A low office cabinet needs a lid that people also use as a side table. It closes the case and ties its walls together at the top.

- Side walls: outer faces 900 mm apart. Back: outer face 450 mm behind the front line. These walls reach up inside the lid and are joined to it.
- At the front, the side walls' visible edges end 12 mm below the lid's upper face. The drawer fronts end 14 mm below it, and 1.5 mm of gap must remain.
- A partition, 500 mm from the left wall's outer face, and a cross stiffener are joined to the underside. So is the header over the sliding doors, left of the partition: its flange lies 50 to 62 mm behind the front line, and its front part meets the lid's front rim from below, 12 mm under the upper face.
- Load: 25 kg spread on top.
- Hands rest on the front edge and reach under it. Papers and sleeves slide across the top, so nothing may stand up from it.
- Indoors, in white, 4,000 a year.

A lid that caps the walls hides their upper edges in one piece. I make it as a shallow pan of 0.8 mm DC01, laser cut and folded, spot welded through its rim and powder coated with the case.

The pan measures 901.6 x 450.8 mm outside: the walls' 900 x 450 plus one sheet thickness at each side and at the back. Its rim is 12 mm deep, which meets the side walls' visible edges and leaves 2 mm over the drawer fronts.

Only the front rim has a further 6 mm return. That is where fingers reach under the edge, and the fold also stiffens the one rim that has no wall behind it. The other three are backed by walls.

The flanges run on into the corners and close them to 0.3 mm, but only over the middle 8 mm of the rim. Above and below, the bend reliefs leave notches 1.6 mm square and 2 mm high. They show, and sleeves can catch on the upper ones, so the four corners must be filled by TIG welding and ground smooth before coating. The face has no holes. The stiffener underneath takes the bending.

CAD program (FreeCAD, mm):

```python
"""Top. The origin is in the middle of its upper face; the front is towards -y, and +z is up."""

import FreeCAD as App
import Part
from FreeCAD import Vector

T = 0.8
R, RELIEF = 2 * T, 2  # outside of a bend, and the cut that frees it at a corner
SEAM = 0.2
WIDTH, DEPTH = 900, 450
EDGE, RETURN = 12, 6  # face of top and walls, and how far it turns back

w, h = DEPTH + T, WIDTH + 2 * T  # outside sizes along y and x


def block(x, y, height, bottom, middle=0):
    """Box centred on x = 0 and y = middle, standing on z = bottom."""
    return Part.makeBox(x, y, height, Vector(-x / 2, middle - y / 2, bottom))


def round_long(box, radius):
    """Round the edges along x, except the lower one at the back."""
    edges = []
    for edge in box.Edges:
        c = edge.CenterOfMass
        if abs(c.x) < 0.001 and (c.z > -EDGE / 2 or c.y < 0):
            edges.append(edge)
    return box.makeFillet(radius, edges)


def round_cross(box, radius):
    """Round the upper edges along y."""
    edges = []
    for edge in box.Edges:
        c = edge.CenterOfMass
        if abs(c.y) < 0.001 and c.z > -EDGE / 2:
            edges.append(edge)
    return box.makeFillet(radius, edges)


# face with the front and the back wall; the front one has a lip
length = h - 2 * R
cavity = round_long(block(length, w - 2 * T, EDGE - 2 * T, T - EDGE), R - T)
opening = block(length, w - RETURN - T, 2 * T, -EDGE, (RETURN - T) / 2)
long_fold = round_long(block(length, w, EDGE, -EDGE), R).cut(cavity).cut(opening)

# face with the left and the right wall
length = w - 2 * R
cavity = round_cross(block(h - 2 * T, length, EDGE - T, -EDGE), R - T)
cross_fold = round_cross(block(h, length, EDGE, -EDGE), R).cut(cavity)

# the flanges run on to close the corners
run = EDGE - 2 * RELIEF
level = RELIEF - EDGE
flanges = (
    block(h - 2 * (T + SEAM), w, run, level)
    .fuse(block(h, w - 2 * (T + SEAM), run, level))
    .cut(block(h - 2 * T, w - 2 * T, run, level))
)

result = long_fold.fuse(cross_fold).fuse(flanges).removeSplitter()
Part.show(result)
```
